The clear lid of a toy pod, through which a child sees the pilot. All sizes in mm from the centre of the pod's ball, nose toward −y.

1. It closes on a round hull of radius 40 at z 0, over a cockpit floor of radius 37.8 and 1.8 thick.
2. The pilot's helmet reaches z 35.
3. It hinges at y −51, z 0, between two lamp housings (radius 8.5, axes x ±23) whose inner faces are 29 apart. Within 40.5 of the ball's upright axis the housings are cut down to z 1.8, and the cut widens evenly to 43.2 at z 9.5, so that the lid can swing past. Their bearings part at z 0, are 4.4 across, end at x ±19.8 and hold 4 × 1.5 O-rings at ±17.4.
4. It opens 90°. A ledge on the hull, with its edge at y −45.1 and underside at z −3.2, is there to stop it.
5. Shut, it takes 110 N on top. Open, it takes 15 N at the far rim.
6. It must survive drops without splinters. 50,000 a year.

Clear and tough together point to polycarbonate, injection moulded in polished steel. The dome has a 40 mm outer radius and a 1.6 mm wall. Its rim sits on the hull, so 110 N on top puts only about 0.3 MPa in the wall there. The crown fares worse: under a hard flat plate the load lands on a spot about 2 mm across and bends the wall locally to about 60 MPa, near the yield of polycarbonate. It should dent before it cracks, but that has to be tested.

The open stop is hard on the hinge. 15 N at 90 mm is 1,350 N mm, and the ledge resists it only about 7 mm from the hinge, with nearly 200 N. Each 4 mm pin takes about half of that.

So the hinge is heavy: a barrel 11 mm across and 28.4 mm wide, with 3.2 mm cheeks and two inner ribs, blended into the dome with a 4 mm radius. Behind it the dome is thickened inward to a radius of 37 mm. A skirt 8 mm deep swings under the ledge as the stop. The corners at the hinge and the crown remain the places to test.

Notches in the rim clear the roots of the lamp housings.

The model, in FreeCAD:

```python
"""Canopy."""

import math
import FreeCAD as App
import Part
from FreeCAD import Vector

SIDES = (1, -1)  # left, right
WALL = 1.8
PLAY = 0.2  # a side, in running fits
THROUGH = 200
SMALL_RING = 4

ORIGIN = Vector(0, 0, 0)
X, Y, Z = Vector(1, 0, 0), Vector(0, 1, 0), Vector(0, 0, 1)


def figure(*corners, along=X):
    """An upright face through corners (distance along, z), or (distance along, z, radius) where they are rounded."""
    points = [along * c[0] + Z * c[1] for c in corners]
    starts, ends, arcs = [], [], []
    for i, corner in enumerate(corners):
        point = points[i]
        if len(corner) > 2:
            radius = corner[2]
            back = (points[i - 1] - point).normalize()
            ahead = (points[(i + 1) % len(points)] - point).normalize()
            angle = back.getAngle(ahead) / 2
            reach = radius / math.tan(angle)
            middle = point + (back + ahead).normalize() * (radius / math.sin(angle) - radius)
            starts.append(point + back * reach)
            ends.append(point + ahead * reach)
            arcs.append(Part.Arc(starts[-1], middle, ends[-1]).toShape())
        else:
            starts.append(point)
            ends.append(point)
            arcs.append(None)
    edges = []
    for i, arc in enumerate(arcs):
        if arc:
            edges.append(arc)
        edges.append(Part.LineSegment(ends[i], starts[(i + 1) % len(starts)]).toShape())
    return Part.Face(Part.Wire(edges))


def across(face, way, width=THROUGH):
    """Extrudes a face evenly to both sides of its plane."""
    return face.translated(way * (-width / 2)).extrude(way * width)


def drafted(width, length, x=0, z=0, draft=0.6):
    """A long bar in y that narrows as it leaves its level z, up or down; it widens with a negative draft."""
    near = width / 2
    far = near - abs(length) * math.tan(math.radians(draft))
    return across(figure((x - near, z), (x + near, z), (x + far, z + length), (x - far, z + length)), Y)


BALL_R = 40
CANOPY_WALL = 1.6
LAMP_X = 23
LAMP_R = 8.5
BAR_Y, BAR_R, BAR_W, BAR_RIB_X = -51, 5.5, 28.4, 4.2
BAR_WALL, BAR_CHEEK, BAR_RIB_T, BAR_BLEND = 2.2, 3.2, 2, 4
BROW_R = 37  # the dome is filled to this radius where the tongue bears on it
BAR_PIN_X = 18.9
LEDGE_T = 3.2
SKIRT_L = 8

half, pin, inner = BAR_W / 2, SMALL_RING / 2, BAR_R - BAR_WALL
rough = BAR_W + 2  # width before the drafted sides are cut

dome = Part.makeSphere(BALL_R, ORIGIN, Z, 0, 90, 360)

# tongue, hinge barrel and skirt
tongue = figure((0, 0), (60, 0), (60, BAR_R), (BALL_R - 0.2, BAR_R, BAR_BLEND),
                (BALL_R - 2.5, BAR_R + 7), (0, BAR_R + 7)).revolve(ORIGIN, Z, 360)
tongue = tongue.common(Part.makeBox(rough, -30 - BAR_Y, 20, Vector(-rough / 2, BAR_Y, 0)))
barrel = Part.makeCylinder(BAR_R, rough, Vector(-rough / 2, BAR_Y, 0), X)
skirt = across(figure((BAR_Y - LEDGE_T + 0.1, 0), (BAR_Y - LEDGE_T, -SKIRT_L),
                      (BAR_Y - BAR_R + 0.5, -SKIRT_L, 1.2), (BAR_Y - BAR_R + 0.1, 0), along=Y), X, rough)
hinge = tongue.fuse(barrel).fuse(skirt).removeSplitter()
hinge = hinge.common(drafted(BAR_W, 15).fuse(drafted(BAR_W, -15)))
canopy = dome.fuse(hinge).removeSplitter()

for side in SIDES:
    profile = figure((side * (half - 1), 0), (side * (half - 1), pin), (side * (BAR_PIN_X - 0.4), pin),
                     (side * BAR_PIN_X, pin - 0.4), (side * (BAR_PIN_X + 0.05), 0))
    canopy = canopy.fuse(profile.revolve(ORIGIN, X, 360).translated(Vector(0, BAR_Y, 0)))

hollow = across(figure((BAR_Y - LEDGE_T, -SKIRT_L), (-30, -SKIRT_L), (-30, inner),
                       (BAR_Y - LEDGE_T + 0.15, inner, inner - 0.5), along=Y), X, BAR_W)
hollow = hollow.common(drafted(BAR_W - 2 * BAR_CHEEK + 0.2, 20, z=-10))
for side in SIDES:
    hollow = hollow.cut(drafted(BAR_RIB_T - 0.2, 20, side * BAR_RIB_X, -10, -0.6))
canopy = canopy.cut(hollow)

brow = figure((BROW_R, WALL + PLAY), (BALL_R, WALL + PLAY), (BALL_R, 13), (BROW_R - 0.2, 13))
brow = brow.revolve(ORIGIN, Z, 80).rotated(ORIGIN, Z, -90 - 80 / 2)
canopy = canopy.cut(Part.makeSphere(BALL_R - CANOPY_WALL, ORIGIN, Z, 0, 90, 360).cut(brow))

for side in SIDES:  # notches over the lamp housings' roots
    w, h = LAMP_R + PLAY, WALL + 3 * PLAY
    notch = across(figure((-w, -h, 1), (w, -h, 1), (w, h, 1), (-w, h, 1)), Y, 22)
    canopy = canopy.cut(notch.translated(Vector(side * LAMP_X, -30, 0)))

result = canopy.removeSplitter()
Part.show(result)
```
